At the tail of a quadcopter the video antenna leaves the frame, and this part guides its stem.

Datum: midway between two posts, on the deck that they stand on; y forward, z up.

Requirements:
- Posts: hexagons, 5 mm across flats and 20 mm tall, at x = ±12, with flats facing each other. The part goes on from above and is held by the posts alone. They are still free to turn and must be brought into line by it.
- Stem: up to 6 mm across, in the plane x = 0, sloping down to the rear at 30° to the deck. It crosses the deck's surface near y = -3.3, where the deck has a notch that reaches forward to y = -0.3.
- Deck: rear edge at y = -4.3; slots for cable ties at x = ±6.3, y = 0.3. The ties take the pull on the antenna's lead.
- Crashes bend the antenna; the holder should give and recover.
- Quantity: 5,000 a year.

It has to stretch, grip and recover, so I mould it in TPU. Each eye is a closed hexagon, 4.7 mm across flats. The 5 mm post stretches it by 6%, which holds the part and turns the loose posts into line. A lead-in at the bottom starts it over the post.

Between the eyes runs a plate 3 mm thick that slopes away behind the posts. A rounded dome, 9.1 mm across, rises from it along the stem's 30° slope. The stem's channel is 6.2 mm wide, arched above and open toward the deck, with walls that spread slightly. A closed sloping bore would need a side core; this one leaves the mould straight down.

The deck's notch sets the channel's height. With its axis through y = -3.3 on the deck's surface, the channel would leave only 4.6 mm, square to the slope, between the arch and the notch's front edge, and a 6 mm stem wouldn't go through. Dome and channel therefore sit 1.8 mm higher, which opens that gap to 6.2 mm. The dome's flanks run on down to the plate and spread slightly, so that they leave the mould too.

The stem then crosses the deck's level at y = -6.5, just behind the deck's edge, and misses the place near y = -3.3 that the brief asks for. With this notch no 6 mm stem can keep that place: at 30° it reaches 3 / sin 30° = 6 mm ahead of its axis on the deck's surface, so to y = 2.7, and the notch ends at y = -0.3. The lead engineer must agree to the new place before the mould is made.

Two slots lie over the deck's, so one tie on each side passes through both. Small pockets, 1.2 mm deep, in the underside even out the wall so that it cools without sinks.

The part in CadQuery (millimetres):

```python
"""Antenna holder."""

import math
import cadquery as cq

DRAFT = 1.5
SHUT_OFF = 3  # the draft of faces with an opening, where the mould's halves meet
STANDOFF_AF = 5
STANDOFF_X = 12
STANDOFF_END_Y = 71
TAIL_POST_TURN = 30
TIE_W = 1.6
TAIL_TIE = (6.3, -70.7, 3.6, 0)
HOLDER_T = 3
HOLDER_EYE_D = 8.8
HOLDER_FRONT = 3.6
HOLDER_KNEE = (13, -2.8)
HOLDER_BACK = (7.5, -9.1)
HOLDER_BACK_R = 1
HOLDER_TOE = 0.7
HOLDER_TIE = (6.8, 3.4)  # centre, length
HOLDER_CORE = [(4.4, -1.5), (4.4, -4.3), (11, -4.3), (8.1, -1.5)]  # evens the wall, from below
HOLDER_CORE_R = 0.6
HOLDER_CORE_H = 1.2
BOSS_FACE = (0, 1.6, 4.65)  # on the stem's axis, so high that a 6 mm stem clears the front edge of the deck's notch
BOSS_TILT = 60  # from upright
BOSS_AXES = cq.Plane(
    BOSS_FACE, (1, 0, 0), (0, math.sin(math.radians(BOSS_TILT)), math.cos(math.radians(BOSS_TILT)))
)
BOSS_D = 9.1
BOSS_L = 30  # ends inside the slope, beyond the rear edge
BOSS_ROUND = 1.3
BOSS_BLEND = 0.8
BOSS_BORE = 6.2  # open toward the deck, and through the rear edge
EYE_AF = STANDOFF_AF - 0.3
LEAD_IN = 0.4


def rounded(corners, radius, which=None):
    """A sketch of the outline through the corners, with the selected ones rounded."""
    return cq.Sketch().polygon(corners + corners[:1]).vertices(which).fillet(radius).reset()


def pair(x, y):
    return [(x, y), (-x, y)]


def lean(height, angle=DRAFT):
    return height * math.tan(math.radians(angle))


def eye_bores(height):
    """The bores of the two eyes that grip the standoffs, with a lead-in at the lower end."""
    over_corners = 1 / math.cos(math.radians(30))
    bore = (
        cq.Workplane("XY", origin=(STANDOFF_X, 0, 0))
        .transformed(rotate=(0, 0, TAIL_POST_TURN))
        .polygon(6, (EYE_AF + 2 * LEAD_IN) * over_corners)
        .workplane(offset=2 * LEAD_IN)
        .polygon(6, EYE_AF * over_corners)
        .workplane(offset=height - 2 * LEAD_IN)
        .polygon(6, EYE_AF * over_corners)
        .loft(ruled=True)
    )
    return bore.union(bore.mirror("YZ"))


def holder_body():
    """The antenna holder's outside."""
    right = [HOLDER_BACK, HOLDER_KNEE, (STANDOFF_X, HOLDER_FRONT)]
    outline = right + [(-x, y) for x, y in reversed(right)]
    eyes = (
        cq.Workplane("XY")
        .pushPoints(pair(STANDOFF_X, 0))
        .circle(HOLDER_EYE_D / 2)
        .extrude(BOSS_D, taper=DRAFT)
    )
    plan = (
        cq.Workplane("XY")
        .placeSketch(rounded(outline, HOLDER_BACK_R, "<Y"))
        .extrude(BOSS_D, taper=SHUT_OFF)
        .union(eyes)
    )

    # the flanks leave the arch on a tangent, and spread down to the plate
    draft = math.radians(DRAFT)
    x, y = BOSS_D / 2 * math.cos(draft), -BOSS_D / 2 * math.sin(draft)
    foot_x, foot_y = x + BOSS_D * math.sin(draft), y + BOSS_D * math.cos(draft)
    boss = (
        cq.Workplane(BOSS_AXES)
        .moveTo(-x, y)
        .threePointArc((0, -BOSS_D / 2), (x, y))
        .lineTo(foot_x, foot_y)
        .lineTo(-foot_x, foot_y)
        .close()
        .extrude(-BOSS_L)
        .faces(">Y")
        .edges()
        .fillet(BOSS_ROUND)
    )

    # the plate slopes down behind the standoffs, and the dome runs out over that slope to the rear edge
    knee = cq.Vector(HOLDER_KNEE[1], HOLDER_T)
    toe = cq.Vector(HOLDER_BACK[1], HOLDER_TOE)
    far = knee + (toe - knee) * 5
    section = [(far.x, -BOSS_L), (BOSS_D, -BOSS_L), (BOSS_D, HOLDER_T), (knee.x, knee.y), (far.x, far.y)]
    body = (
        cq.Workplane("YZ")
        .polyline(section)
        .close()
        .extrude(STANDOFF_X + HOLDER_EYE_D, both=True)
        .edges(cq.selectors.NearestToPointSelector((0, knee.x, knee.y)))
        .fillet(HOLDER_T)
        .union(boss)
    )
    # the seam round the boss: the edges of the wide plate faces that stay close to the middle
    around_boss = cq.selectors.BoxSelector(
        (-BOSS_D, -BOSS_L, -BOSS_L), (BOSS_D, BOSS_D, BOSS_D), boundingbox=True
    )
    return (
        body.faces()
        .filter(lambda f: f.BoundingBox().xlen > STANDOFF_X)
        .edges(around_boss)
        .fillet(BOSS_BLEND)
        .intersect(plan)
    )


foot = BOSS_BORE / 2 + lean(BOSS_D)
stem_bore = (
    cq.Workplane(BOSS_AXES)
    .moveTo(-BOSS_BORE / 2, 0)
    .threePointArc((0, -BOSS_BORE / 2), (BOSS_BORE / 2, 0))
    .lineTo(foot, BOSS_D)
    .lineTo(-foot, BOSS_D)
    .close()
    .extrude(2 * BOSS_D, both=True)
)
tie_slots = (
    cq.Workplane("XY")
    .pushPoints(pair(HOLDER_TIE[0], TAIL_TIE[1] + STANDOFF_END_Y))
    .slot2D(HOLDER_TIE[1], TIE_W)
    .extrude(BOSS_D)
)
pocket = (
    cq.Workplane("XY")
    .placeSketch(rounded(HOLDER_CORE, HOLDER_CORE_R))
    .extrude(HOLDER_CORE_H, taper=SHUT_OFF)
)

result = (
    holder_body()
    .cut(stem_bore)
    .cut(tie_slots)
    .cut(pocket)
    .cut(pocket.mirror("YZ"))
    .cut(eye_bores(HOLDER_T))
)
```
